A toy crocodile needs a curved, scale-like shell for its right side, the same piece serving twice as a foot and once as a brow over the jaw, 120,000 a year in all. As a foot it stands on the table by its lower edge and hangs on one upright 7.69 mm pin, which enters 4.6 mm from a leg whose 9.9 mm round eye rests 5 mm above the table; as a brow it sits on two such pins, 30 mm apart and 6.2 mm high, whose spacing scatters by a few tenths, and a gear's rim begins 49 mm behind the front pin. The pins are hollow and bear on three narrow lands, so that they spring; at the root of each, a collar 8 mm across and 0.5 mm high needs room in the shell. The shell bulges outward from the pins and is open toward the animal's middle, one foot may carry half of the robot's 5.3 N weight, and children push it on and pull it off by hand.

Both uses take pins of the same diameter, so the shell carries two lugs at its lower edge, 5 mm high to match the leg's height above the table.

- **Material and process:** injection moulded PC, tough enough for a thin shell that gets pulled about. The cavity forms the outside.
- **Shell:** three curved bands, 1.5 mm thick in the direction of draw and about 72 mm long. The rear edge ends about 40 mm behind the front pin, clear of the gear. The lower edge is cut flat to stand on.
- **Front lug:** a round 7.6 mm hole, which locates the plate.
- **Rear lug:** a slot 7.5 mm wide and 8 mm long. Its length takes up the scatter between the pins, while its sides still grip.
- **Coring:** a slot from outside hollows each thick lug arm and stops about 1.2 mm short of the hole.

Two hollow pegs stand on the inner side near the top.

The shell's front tip is rounded to a 2 mm radius, which costs about 2 mm of length. Left bare, it would be a corner of about 55°, seen from the side: too sharp for a child's hands.

The part in CadQuery (millimetres):

```python
"""Right plate."""

from math import radians, tan
import cadquery as cq

PITCH = 10
HALF = PITCH / 2
DRAFT = 0.55
HOLE_D, MOUTH_H = 7.6, 0.6
SOCKET_MOUTH_D = 8.1  # of the lugs' holes, for the pins' collars
EASE = tan(radians(1))  # draft of the lugs' tops
PEG_BORE = 5.3
PLATE_T, LUG_H, LUG_SPAN = 1.5, 5, 30
PLATE_ARCS = [(-10.6, (-14, -1), (14, -0.9), (43, -1)), (-8.1, (-22, 11.5), (12, 16.4), (43, 17.5)),
              (-3.7, (-32, 18), (8, 29.5), (43, 33)), (4, (-39, 25.5), (5, 44), (43, 49))]
PLATE_FRONT = [(-9.5, 0), (-18.5, 15), (-34.5, 26.5)]
PLATE_TOP = [(-34.5, 26.5), (5, 43.2), (38.5, 48)]
PLATE_REAR = [(38.5, 48), (39.8, 22), (38.5, 0)]
PLATE_TIP_R = 2  # rounds the front tip, which would be too sharp for a child's hands
PLATE_PEGS, PLATE_PEG_TIP = [(-19, 29), (27, 42)], 9


def below(points):
    """(radius, z) points mirrored to the other side of z = 0."""
    return [(r, -z) for r, z in points[::-1]]


def turned(profile):
    """A body of revolution about z from (radius, z) points."""
    return cq.Workplane("XZ").polyline(profile).close().revolve(360, (0, 0, 0), (0, 1, 0))


def pin_hole(length, mouth):
    """The kit's hole, centred on the origin: a mouth at each end and a seat between."""
    step, r, m = length / 2 - MOUTH_H, HOLE_D / 2, mouth / 2
    half = [(r, step), (m, step), (m + 0.03, length / 2 + 0.1), (0, length / 2 + 0.1)]
    return turned(below(half) + half)


def plate_bands(depth):
    """The plate's three bands, each running on inward by depth."""
    arcs = [cq.Edge.makeThreePointArc(*[cq.Vector(x, y, z) for x, z in points]) for y, *points in PLATE_ARCS]
    bands = [cq.Solid.extrudeLinear(cq.Face.makeRuledSurface(a, b), cq.Vector(0, depth, 0))
             for a, b in zip(arcs, arcs[1:])]
    return cq.Workplane("XY").newObject(bands).combine()


LUG_MOUTH = (7.6, 2.6)
LUG_FLOAT, LUG_SLOT_W = 0.5, 7.5


def make_left_plate():
    """Lugs at the bottom edge, pegs at the top, both on the hollow side (+y)."""
    lug = (
        cq.Workplane("XY")
        .moveTo(HALF, 0)
        .threePointArc((0, HALF), (-HALF, 0))
        .lineTo(-HALF - 0.2, -PITCH - 2)
        .lineTo(HALF + 0.2, -PITCH - 2)
        .close()
        .extrude(LUG_H + 1)
    )
    above_lugs = (
        cq.Workplane(cq.Plane(origin=(0, -HALF, LUG_H), xDir=(1, 0, 0), normal=(0, EASE, 1)))
        .rect(10 * PITCH, 10 * PITCH)
        .extrude(PITCH)
    )
    pegs = (
        cq.Workplane("XZ", origin=(0, PLATE_PEG_TIP, 0))
        .pushPoints(PLATE_PEGS)
        .circle(HOLE_D / 2)
        .extrude(PLATE_PEG_TIP + 3, taper=-1)
    )
    fittings = (
        lug.union(lug.translate((LUG_SPAN, 0, 0)))
        .cut(above_lugs)
        .union(pegs)
        .intersect(plate_bands(3 * PITCH))
    )

    side = (
        cq.Sketch()
        .arc(*PLATE_FRONT)
        .arc(*PLATE_TOP)
        .arc(*PLATE_REAR)
        .segment(PLATE_REAR[-1], PLATE_FRONT[0])
        .assemble()
        .vertices("<X")
        .fillet(PLATE_TIP_R)
    )
    outline = cq.Workplane("XZ").placeSketch(side).extrude(2 * PITCH, both=True)
    body = plate_bands(PLATE_T).intersect(outline).union(fittings)

    # the pegs' bores, narrowest at the tips
    bore_l = PLATE_PEG_TIP + 4
    body = body.cut(
        cq.Workplane("XZ", origin=(0, bore_l - 3, 0))
        .pushPoints(PLATE_PEGS)
        .circle(PEG_BORE / 2 + 0.15 - bore_l * tan(radians(DRAFT)))
        .extrude(bore_l, taper=-DRAFT)
    )

    width, height = LUG_MOUTH
    flare = 2 * (HALF + 2) * EASE
    for x in (0, LUG_SPAN):
        body = body.cut(
            cq.Workplane("XZ", origin=(x, -HALF, LUG_H / 2))
            .rect(width, height)
            .workplane(offset=HALF + 2)
            .rect(width + flare, height + flare)
            .loft(ruled=True)
        )

    body = body.cut(pin_hole(LUG_H, mouth=SOCKET_MOUTH_D).translate((0, 0, LUG_H / 2)))
    for z, width, height in ((0, SOCKET_MOUTH_D, MOUTH_H), (0, LUG_SLOT_W, LUG_H), (LUG_H - MOUTH_H, SOCKET_MOUTH_D, MOUTH_H + 0.1)):
        body = body.cut(
            cq.Workplane("XY", origin=(LUG_SPAN, 0, z)).slot2D(LUG_FLOAT + width, width).extrude(height)
        )

    # the upper mouths are open toward the core
    for x, more in ((0, 0), (LUG_SPAN, LUG_FLOAT)):
        wide = (SOCKET_MOUTH_D + 0.4 + more) / 2
        narrow = wide - (HALF + 1) / tan(radians(88))
        body = body.cut(
            cq.Workplane("XY", origin=(x, 0, LUG_H - MOUTH_H))
            .polyline([(-narrow, 0), (narrow, 0), (wide, HALF + 1), (-wide, HALF + 1)])
            .close()
            .extrude(MOUTH_H)
        )
    return body


def make_right_plate():
    return make_left_plate().mirror("XZ")


result = make_right_plate()
```
